Where a plastic granulator's rotor shaft leaves the cutting chamber, dust creeps along it toward the bearing. This part turns with the shaft and throws the dust off first. Distances run outward from the chamber wall's outer face.
- The shaft is 59.94 in diameter and turns at 490 rpm. It leaves through a 62 hole, which the part must cover without touching the wall.
- At 16 the shaft steps down to 50, and the bearing's inner ring begins there, 62 in diameter.
- The bearing's foot begins at 5. Its top lies 36.2 below the shaft's axis.
- The part goes on over the shaft's end, is set by hand to its gap, and must come off again when a bearing is changed.
- Each machine has one at either end of the rotor: 400 a year.

The space decides the shape. Between wall and bearing foot there are only 5 mm, so what reaches far out must be thin: a disc 2 thick, running 2 from the wall and 1 from the foot. At 88 in diameter it overlaps the 62 hole by 13 all round. Its rim throws dust off with 51.3² x 0.044 = 116 m/s², about 12 g.

A disc 2 thick can't hold itself square on the shaft, so it has a hub 12 long. The hub is 70 in diameter and passes over the foot with 1.2 to spare. It ends 2 short of the shaft's step. Its 5 mm wall takes one M5 set screw 5 long, which ends about flush with the hub and lets the gap be set by hand.

It is turned from S235 bar, as there is hardly any load. Hub and bore are cut in one chucking, so they run true to each other. The bore is 60, an easy slide on the shaft, with both mouths chamfered. The part is blackened.

The model, in OpenSCAD:

```openscad
// Slinger. x = 0 is the disc's face toward the wall, 2 out from the wall's outer face; x runs outward.

$fn = 192;

SHAFT_D = 60;
SLINGER_D = 88;
SLINGER_T = 2;
SLINGER_HUB_D = 70;
SLINGER_L = 12;
SLINGER_SCREW_X = 7;
SLINGER_SCREW_D = 5;
CHAMFER = 0.5;
FILLET = 0.8;

eps = 0.01;

// Corners (radius, place along the axis)
function slinger_outline() =
    let (hub = SLINGER_HUB_D / 2)
    concat(
        [[hub - CHAMFER, SLINGER_L], [hub, SLINGER_L - CHAMFER]],
        [for (a = [180 : 7.5 : 270])
            [hub + FILLET + FILLET * cos(a), SLINGER_T + FILLET + FILLET * sin(a)]],
        [[SLINGER_D / 2, SLINGER_T], [SLINGER_D / 2, 0]]
    );

// Revolves corners (radius, place along the axis) about X.
module turned(points) {
    rotate([0, 90, 0])
        rotate_extrude()
            polygon(points);
}

difference() {
    turned(concat(
        [[SHAFT_D / 2, SLINGER_L - CHAMFER], [SHAFT_D / 2 + CHAMFER, SLINGER_L]],
        slinger_outline(),
        [[SHAFT_D / 2 + CHAMFER, 0], [SHAFT_D / 2, CHAMFER]]
    ));
    translate([SLINGER_SCREW_X, 0, 0])
        cylinder(d = SLINGER_SCREW_D, h = SLINGER_HUB_D / 2 + eps);
}
```
